Four of these hold a drone's battery deck below its frame, with the circuit boards in between.

- The frame's underside and the deck's top face are 45 mm apart and must stay parallel.
- Both have 3.4 mm holes for M3 screws, in line with each other. The upper screw reaches 5 mm past the frame's face, the lower one 6 mm past the deck's.
- Deck, battery and camera weigh about 210 g. A hard landing gives 15 g in any direction, so about 8 N sideways on each post.
- Two supply leads, 1.8 mm thick, run past, one on each side, with their centres 4.8 mm from the axis at the closest, and must not rub.
- The deck comes off for repairs.
- 160 a year; dry, dusty rooms.

A plain round bar does this job: 5.5 mm of 6061-T6, faced to 45 mm, which sets the distance, and tapped M3 from both ends in a collet. Metal threads suit a deck that comes off again and again.

At 5.5 mm the wall round the thread is 1.25 mm, and the leads pass just over 1 mm clear. Taken as a cantilever, the post sees 8 N x 45 mm = 360 N mm at its root. Over the threaded section that is 360/14.9 = 24 MPa, a tenth of what the alloy stands.

The threads are 10.5 mm deep in holes drilled to 13 mm, so neither screw can bottom before it clamps. The ends have 0.3 mm chamfers, and the post is anodised dark.

The part in CadQuery (millimetres):

```python
"""Post."""

import cadquery as cq

LEAD_IN = 0.3
POST_D, POST_L = 5.5, 45
POST_TAP, POST_DRILL = 10.5, 13

post = cq.Workplane("XY").circle(POST_D / 2).extrude(POST_L).edges("%CIRCLE").chamfer(LEAD_IN)
bore = (
    cq.Workplane("XZ")
    .polyline([(0, 0), (1.5, 0), (1.5, POST_TAP), (1.25, POST_TAP), (1.25, POST_DRILL), (0, POST_DRILL + 0.75)])  # M3
    .close()
    .revolve(360, (0, 0, 0), (0, 1, 0))
)
post = post.cut(bore).cut(bore.mirror("XY", (0, 0, POST_L / 2)))

result = post
```
